One central screw must clamp a robot's tool flange to its reducer and lead vacuum, or air up to 6 bar, out to an M5 fitting on the axis. From the face under its head: the flange is 3.5 mm thick with a 9 mm hole; then the reducer's output begins with an O-ring seat of 11 × 2.2 mm, a 9 mm relief down to 10.5, and M8 thread from there to 22.5, with air waiting behind. The head stands in a 14.5 mm counterbore and may rise 4.5 mm, the clamping force is 10 kN, the place gets splashed, and 300 screws are needed a year.

A hollow screw loses section just where it stretches, so strength comes first. It is turned from 420 stainless and hardened to 34 HRC. The waist of 6.4 with a 3 mm bore has 25 mm², so 10 kN gives 400 MPa.

A plain shank of 8.6, 6.2 long and polished, passes through the O-ring's seat. The gap of (11 - 8.6) / 2 = 1.2 squeezes a 1.5 cord by 20%, so no air reaches the flange's joint. A 30° cone leads the shank into the ring.

The M8 thread runs from 10.5 to 20, behind the relief, which leaves length to stretch.

The head is 4.4 high: a 14 mm collar, which presses on the flange with 111 MPa, and a hexagon of 9, small enough for a socket in the counterbore. The M5 port is 5 deep in its middle.

The model, in CadQuery:

```python
"""Flange screw."""

import math
import cadquery as cq

PITCH = {3: 0.5, 4: 0.7, 5: 0.8, 6: 1.0, 8: 1.25}
TAP_DRILL = {3: 2.5, 4: 3.3, 5: 4.2, 6: 5.0, 8: 6.8}
DRILL_POINT = 140
WRIST_BORE, TOOL_PORT, TOOL_PORT_TAP = 3, 5, 5  # the air's bore through the screw, the port's thread that it ends in, and that thread's depth
OUT_SCREW, OUT_RELIEF = 8, 7
FLANGE_GRIP = 3.5
FLANGE_SCREW_L = 20
SCREW_COLLAR, SCREW_COLLAR_T, SCREW_AF, SCREW_HEAD_H, SCREW_BEVEL = 14, 2, 9, 4.4, 0.3
SHANK_D, SHANK_L, SHANK_LEAD, WAIST_D, WAIST_FILLET = 8.6, 6.2, 30, 6.4, 1.2  # a cone leads the plain shank into its O-ring


def lean(height, angle):
    return height * math.tan(math.radians(angle))


def drill_depth(d, thread):
    """Full-diameter depth of the tap drill under a thread that deep."""
    return thread + 3 * PITCH[d]


def point_of(d):
    return d / 2 / math.tan(math.radians(DRILL_POINT / 2))


def tapped(d, depth, z):
    """Tapped hole and its drill point, down from z."""
    drill = TAP_DRILL[d]
    drilled = drill_depth(d, depth)
    return (
        cq.Workplane("XZ", origin=(0, 0, z))
        .polyline([(0, 0), (d / 2, 0), (d / 2, -depth), (drill / 2, -depth),
                   (drill / 2, -drilled), (0, -drilled - point_of(drill))])
        .close()
        .revolve(360, (0, 0, 0), (0, 1, 0))
    )


THREAD_FROM = FLANGE_GRIP + OUT_RELIEF
HEX_CORNERS = SCREW_AF / math.cos(math.radians(30))
SCREW_CORNERS = HEX_CORNERS + 0.2  # the head as turned


def flange_screw_profile():
    """Half section before the hexagon and the bore, z = 0 under the head."""
    major, waist, plain, collar, corner = (d / 2 for d in (OUT_SCREW, WAIST_D, SHANK_D, SCREW_COLLAR, SCREW_CORNERS))
    return [
        (0, -FLANGE_SCREW_L), (major - 1, -FLANGE_SCREW_L), (major, 1 - FLANGE_SCREW_L), (major, -THREAD_FROM), (waist, major - waist - THREAD_FROM),
        (waist, -SHANK_L - lean(plain - waist, 90 - SHANK_LEAD)), (plain, -SHANK_L), (plain, 0), (collar, 0),
        (collar, SCREW_COLLAR_T - SCREW_BEVEL), (collar - SCREW_BEVEL, SCREW_COLLAR_T), (corner, SCREW_COLLAR_T),
        (corner, SCREW_HEAD_H - SCREW_BEVEL), (corner - SCREW_BEVEL, SCREW_HEAD_H), (0, SCREW_HEAD_H),
    ]


around_hexagon = (
    cq.Workplane("XY", origin=(0, 0, SCREW_COLLAR_T))
    .circle(SCREW_COLLAR / 2)
    .polygon(6, HEX_CORNERS)
    .extrude(SCREW_HEAD_H)
)

screw = (
    cq.Workplane("XZ")
    .polyline(flange_screw_profile())
    .close()
    .revolve(360, (0, 0, 0), (0, 1, 0))
    .edges("%CIRCLE")
    .filter(lambda e: math.isclose(e.radius(), WAIST_D / 2, abs_tol=1e-6))
    .fillet(WAIST_FILLET)
    .cut(around_hexagon)
    .cut(tapped(TOOL_PORT, TOOL_PORT_TAP, SCREW_HEAD_H))
    .faces(">Z")
    .workplane(origin=(0, 0, 0))
    .hole(WRIST_BORE)
)

result = screw
```
